Sensors on a field gantry go up and down on a lift. The lift's two uprights carry one running track each, and wheels on a fixed carriage guide them. Design the track.

- Two wheels per track, axles 240 mm apart; 150 mm in diameter, with a 90° V groove whose flanks meet at a radius of 62 mm
- Stroke 1,500 mm, plus 10 mm of overrun at each end; the wheels must never run off
- Fixed along the 60 mm wide face of a steel upright, for good
- Side load: 2.3 kN on each wheel, from sensors that hang out in front
- Rain, dust, no lubrication, and wheels that rub off any coating
- Budget: a small share of a machine built twice a year, so 4 pieces a year

A 90° groove fits the outside corner of ordinary angle stock. Set on its two toes, a 25 × 25 × 4 mm angle is a ready-made V track. Ground linear rail would need machined seats on a welded upright, which four pieces a year don't justify.

On its toes the angle stands 20.5 mm high. The wheel rims reach 13 mm past the corner, so they clear the upright by about 7.5 mm. The toes spread 35 mm, well inside the 60 mm face, so both can be welded.

Length is travel plus wheel spacing plus overrun: 1,500 + 240 + 20 = 1,760 mm. I saw it to 1,815 mm, so at least 25 mm of track is left past a wheel at either end.

The wheels would wear paint away and let plain steel rust, so it is stainless 304, left bare.

The model, in CadQuery:

```python
"""Lift rail."""

import cadquery as cq

LEG = 25
WALL = 4
UPRIGHT_BOTTOM = -1140
UPRIGHT_TOP = 675
UPRIGHT_L = UPRIGHT_TOP - UPRIGHT_BOTTOM

# A length of angle stock along z.
result = (
    cq.Workplane("XY")
    .polyline([(0, 0), (LEG, 0), (LEG, WALL), (WALL, WALL), (WALL, LEG), (0, LEG)])
    .close()
    .extrude(UPRIGHT_L)
)
```
